Inside a small strain wave gear, a thin steel cup is screwed by its boss to the output flange. Please design what goes under the screw heads. It must also centre the cup on the flange and stop grease leaving through the flange's bore.

z = 0 is the boss's inner face, positive into the cup. The boss is 27 mm across and 2.4 mm thick with a 10 mm bore. Outside its edge begins a diaphragm that flexes all the time and must not be touched. It has six 5.5 mm holes on 19 mm, first at 0°, for M5 screws with 8.5 mm heads, and three 2 mm pin holes on 15 mm, first at 30°. The flange lies at z = -2.4 to -14.9, also with a 10 mm bore; the last 6 mm belong to the customer's shaft. Piece and 5 mm screw heads must stay below z = 11. Torque is 28 N m. Make 3,000 a year.

One turned piece does all three jobs: a disc under the heads, a spigot for centring and a closed middle for the grease. It sees only clamping load, so C45 will do, turned and drilled.

The disc is 28 mm across, just enough for heads that reach 27.5 mm, and 2 mm thick. Its edge toward the boss has a 1 mm radius, so the flat face ends at 26 mm, inside the boss's edge, and can't press on the diaphragm.

The spigot is 9.98 mm across and reaches z = -7.9. It passes through the 2.4 mm boss and 5.5 mm into the flange, and leaves 7 mm of the bore to the customer. It is hollow, with a 7 mm bore that stops at z = -1, so 3 mm of solid steel closes the centre. The six screw holes and three pin holes repeat the boss's pattern.

CAD program (CadQuery, mm):

```python
"""Clamp ring 42."""

import cadquery as cq

EDGE = 0.3  # edge break and lead-in
SLIP = 0.02  # play of a pilot in its bore; it comes off the pilot
PIN = 2

# the flexspline's boss
boss_d = 27
boss_t = 2.4
boss_bore = 10
screws = 6
circle = 19
hole = 5.5
pin_circle = 15
mouth = 0.2

CLAMP_T = 2
boss_z = 12.5
spigot_z = 7  # the clamp ring's spigot ends here
spigot_bore = 7

clamp_z = boss_z + boss_t
end = spigot_z - clamp_z
ring_r = (boss_d + 1) / 2
spigot_r = (boss_bore - SLIP) / 2

# z runs from the inside of the boss; the spigot centres the flexspline on the output flange and shuts the grease in.
part = (
    cq.Workplane("XZ")
    .moveTo(0, CLAMP_T)
    .lineTo(ring_r, CLAMP_T)
    .lineTo(ring_r, 1)
    .tangentArcPoint((ring_r - 1, 0), relative=False)
    .lineTo(spigot_r, 0)
    .lineTo(spigot_r, end)
    .lineTo(spigot_bore / 2, end)
    .lineTo(spigot_bore / 2, -1)
    .lineTo(0, -1)
    .close()
    .revolve(360, (0, 0, 0), (0, 1, 0))
    .faces(">Z").edges().chamfer(EDGE)
    .faces("<Z").edges().chamfer(EDGE)
)

# screw holes
part = (
    part.faces(">Z").workplane(origin=(0, 0, CLAMP_T))
    .polarArray(circle / 2, 0, 360, screws)
    .cskHole(hole, hole + 2 * mouth, 90)
)

# pin holes
part = (
    part.faces(">Z").workplane(origin=(0, 0, CLAMP_T))
    .polarArray(pin_circle / 2, 180 / screws, 360, screws // 2)
    .cskHole(PIN, PIN + 2 * mouth, 90)
)

result = part
```
